Two rocker switches, one for the whole robot and one for its drives only, must be reachable from outside a low bay between two round decks. This part holds them.

Datum: the lower deck's top, on a radius of the deck; outward positive.
- Deck rim at 120 mm radius; the upper deck is 40 mm above the lower
- Two 3.4 mm holes in the lower deck, 101 mm out and 13 mm either side of the radius
- Switches: body 19 x 12.7 mm, bezel 21 x 15 mm, rocker 5 mm proud of the panel; catches suit 2 mm sheet
- Nothing may stick out past the rim
- A thumb presses with about 10 N
- The bay's other fittings leave 45 mm of width
- Ten a year, indoors

Catches made for 2 mm sheet settle the thickness, and at ten a year a laser-cut angle with one bend is the least work. I use 5052 aluminium, which bends well, and anodise it black.

The upright face stands 110 to 112 mm out. The rockers' faces then end at 117 mm, and even their outer corners stay inside the 120 mm rim. It is 37 mm high, so 3 mm remain under the upper deck.

Both switches stand upright, side by side at 19 mm pitch, which leaves 4 mm between bezels for a finger to tell them apart. Each cut-out is 12.9 x 19.2 mm, centred 22 mm above the deck. With a width of 42 mm there are 5 mm of sheet at each side and 6 mm between the holes.

A thumb's 10 N, 30 mm up, puts 300 N mm on the bend, about 11 MPa. At the cut-outs' lower edge only 16.2 mm of width is left, and there it is about 16 MPa, still low for this alloy. The flange runs 15 mm inward over the two deck holes.

The model, in FreeCAD:

```python
"""Switch panel. Stands on the lower deck at the rear rim, with both rockers facing outward.

0 is on the upright's inner face, 110 mm out and 22 mm above the deck's top; +y points down, +z outward.
"""

import math

import FreeCAD as App
import Part
from FreeCAD import Vector

SIDES = (-1, 1)
M3_CLEAR = 3.4
LOWER_Z = 52
WHEEL_R = 30
BRACKET_T = 2
BRACKET_BEND = 2
BRACKET_RISE = LOWER_Z - WHEEL_R
PANEL_W = 42
PANEL_TOP = 15
PANEL_L = 15
PANEL_CORNER = 3
PANEL_BOLTS = [(s * 13, -9) for s in SIDES]
SWITCH_PITCH = 19
SWITCH_BODY = (19, 12.7)


def bent_angle(width, drop, length, corners, bolts):
    """A web across z, and a flange with bolt holes that lies on the lower deck. corners: flange, web."""
    inside = BRACKET_RISE - BRACKET_T
    bend_y = inside - BRACKET_BEND
    bend_z = -BRACKET_BEND

    def point(y, z):
        return Vector(-width / 2, y, z)

    def bend(radius):
        mid = radius * math.sqrt(0.5)
        return Part.Arc(point(bend_y, bend_z + radius), point(bend_y + mid, bend_z + mid), point(bend_y + radius, bend_z)).toShape()

    web = Part.makePolygon([point(bend_y, BRACKET_T), point(-drop, BRACKET_T), point(-drop, 0), point(bend_y, 0)])
    flange = Part.makePolygon([point(inside, bend_z), point(inside, -length), point(BRACKET_RISE, -length), point(BRACKET_RISE, bend_z)])
    section = Part.Wire(web.Edges + [bend(BRACKET_BEND)] + flange.Edges + [bend(BRACKET_BEND + BRACKET_T)])
    angle = Part.Face(section).extrude(Vector(width, 0, 0))

    def corner_edges(shape, y, z):
        return [e for e in shape.Edges
                if all((e.CenterOfMass - Vector(s * width / 2, y, z)).Length > 1e-3 for s in SIDES) is False]

    angle = angle.makeFillet(corners[0], corner_edges(angle, inside + BRACKET_T / 2, -length))
    angle = angle.makeFillet(corners[1], corner_edges(angle, -drop, BRACKET_T / 2))
    holes = [Part.makeCylinder(M3_CLEAR / 2, BRACKET_T + 2, Vector(x, inside - 1, z), Vector(0, 1, 0)) for x, z in bolts]
    return angle.cut(holes)


PANEL_ANGLE = (PANEL_W, PANEL_TOP, PANEL_L, (PANEL_CORNER, PANEL_CORNER), PANEL_BOLTS)


def switch_holes():
    width, height = SWITCH_BODY[1] + 0.2, SWITCH_BODY[0] + 0.2  # cut-out of a KCD1 rocker switch
    return [Part.makeBox(width, height, BRACKET_T, Vector(s * SWITCH_PITCH / 2 - width / 2, -height / 2, 0)) for s in SIDES]


panel = bent_angle(*PANEL_ANGLE).cut(switch_holes())

result = panel
Part.show(result)
```
